Please design a double gear for the middle of a toy motor's train. Depths are from the motor's middle plane.

It is driven by an acetal pinion with 9 teeth, module 0.6, shift 0.4, at 10.86 mm between axes and depths 3.1 to 6.1, and must turn at a third of its speed. It drives an acetal wheel with 20 teeth, module 0.8, shift -0.1, at 12.12 mm and depths -6.1 to -2.5, which must turn at half its own speed. A smaller gear on that wheel's axis, 11.4 across its tips, reaches up to depth 3.1; keep 0.5 clear of it.

It runs on a fixed 2.0 mm steel pin. Round bosses, 4 mm across, hold the pin and end at depths 3.7 and -5.1. The case walls lie at ±6.6. At stall it passes 0.125 N m. Greased, in room air. 100,000 a year.

The two ratios give 27 teeth in and 10 teeth out. Both partners are acetal, so this gear is nylon, which wears better against them than acetal on acetal. Nylon swells in room air, so its teeth are moulded 0.03 thinner.

At stall the large wheel takes 0.125 / 0.0081 = 15 N over 2.4 mm of face, and the small one gives 0.125 / 0.004 = 31 N over 3.6. Moist nylon is weaker than dry, so that stall needs a test.

The wheel starts at depth 3.7, 0.6 clear of the neighbour's small gear. Both ends are recessed to let the bosses in, and the bore runs from -5.0 to 3.6 with 0.1 of float at each end. The upper recess is 7.2 across, wider than the small gear's root, so a shank 10.6 across joins the wheel on a full ring. Three pin gates round the axis help it mould round.

CAD program (CadQuery, mm):

```python
"""Second gear."""

import cadquery as cq
from math import acos, cos, degrees, pi, radians, sin, tan

DRAFT = 0.6
LEAD_IN = 0.3
SHAFT_D = 2
SHAFT_RUN = 0.05
BOSS_ROOM_D = 4.5
GEAR_FACE, GEAR_HALF, SECOND_END = 6.1, 3.6, 5  # the last gears' hubs end short of their teeth, so that the pins' seats are deep
THIRD_END = 3.1
PASS = 0.6
DISH_2 = 7.2
SECOND_SHANK_D = 10.6
SHANK_END = 1.8
GATES, DIMPLE_D, DIMPLE_DEPTH = 3, 1.5, 0.3  # each wheel's pin gates break off in dimples; these lie in its outermost face
GATE_R = 5.4
PRESSURE, ADDENDUM, DEDENDUM, ROOT_ARC = radians(20), 1, 1.3, 0.45  # depths in modules
BACKLASH = 0.05  # in each mesh
SWELL = 0.03  # each mesh has one nylon wheel, which grows in room air; its teeth are moulded so much thinner
WHEEL_2, PINION_2 = (27, 0.6, -0.3), (10, 0.8, 0.25)  # number of teeth, module, shift


def involute(angle):
    return tan(angle) - angle


def polar(radius, angle):
    return radius * cos(radians(angle)), radius * sin(radians(angle))


HUB = (0, 0)
SECOND_STEP = THIRD_END + PASS


def post(at, d, start, end, draft=DRAFT):
    """A round boss or core pin along z, d across at its start."""
    length = abs(end - start)
    origin, way = cq.Vector(*at, start), cq.Vector(0, 0, 1 if end > start else -1)
    if draft:
        solid = cq.Solid.makeCone(d / 2, d / 2 - length * tan(radians(draft)), length, origin, way)
    else:
        solid = cq.Solid.makeCylinder(d / 2, length, origin, way)
    return cq.Workplane(obj=solid)


def bore(at, d, mouth, floor, lead=LEAD_IN, draft=0):
    """A hole along z with a lead-in at its mouth."""
    lead_end = mouth + (lead if floor > mouth else -lead)
    return post(at, d, mouth, floor, draft).union(post(at, d + 2 * lead, mouth, lead_end, 45))


def toothed(teeth, start, end):
    """Involute teeth with round roots from z = start to z = end, the first on +x."""
    z, m, shift = teeth
    pitch = m * z / 2
    base, tip, root = pitch * cos(PRESSURE), pitch + m * (ADDENDUM + shift), pitch - m * (DEDENDUM - shift)
    thick = pi / 2 + 2 * shift * tan(PRESSURE) - (BACKLASH / 2 + SWELL) / m
    heel, step = root + ROOT_ARC * m, 360 / z
    middle = (base + tip) / 2

    def on(r, side, tooth):
        half = degrees(thick / z + involute(PRESSURE) - involute(acos(min(base / r, 1))))
        return polar(r, tooth * step + side * half)

    outline = cq.Workplane("XY", origin=(0, 0, start)).moveTo(*on(heel, -1, 0))
    for k in range(z):
        outline = (
            outline.lineTo(*on(base, -1, k))
            .threePointArc(on(middle, -1, k), on(tip, -1, k))
            .lineTo(*on(tip, 1, k))
            .threePointArc(on(middle, 1, k), on(base, 1, k))
            .lineTo(*on(heel, 1, k))
            .threePointArc(polar(root, (k + 0.5) * step), on(heel, -1, k + 1))
        )
    return outline.close().extrude(end - start)


gear = (
    toothed(WHEEL_2, SECOND_STEP, GEAR_FACE)
    .union(post(HUB, SECOND_SHANK_D, SECOND_STEP, SHANK_END, 5))
    .union(toothed(PINION_2, -GEAR_FACE, SHANK_END))
    .cut(post(HUB, DISH_2, GEAR_FACE, GEAR_HALF))
    .cut(post(HUB, BOSS_ROOM_D, -GEAR_FACE, -SECOND_END))
)

# The bore that runs on a gear pin, with a lead-in at each end.
for mouth in (-SECOND_END, GEAR_HALF):
    gear = gear.cut(bore(HUB, SHAFT_D + SHAFT_RUN, mouth, (GEAR_HALF - SECOND_END) / 2))

# The hollows in which the gates break off.
for k in range(GATES):
    gear = gear.cut(post(polar(GATE_R, 360 * k / GATES), DIMPLE_D, GEAR_FACE, GEAR_FACE - DIMPLE_DEPTH, 15))

result = gear
```
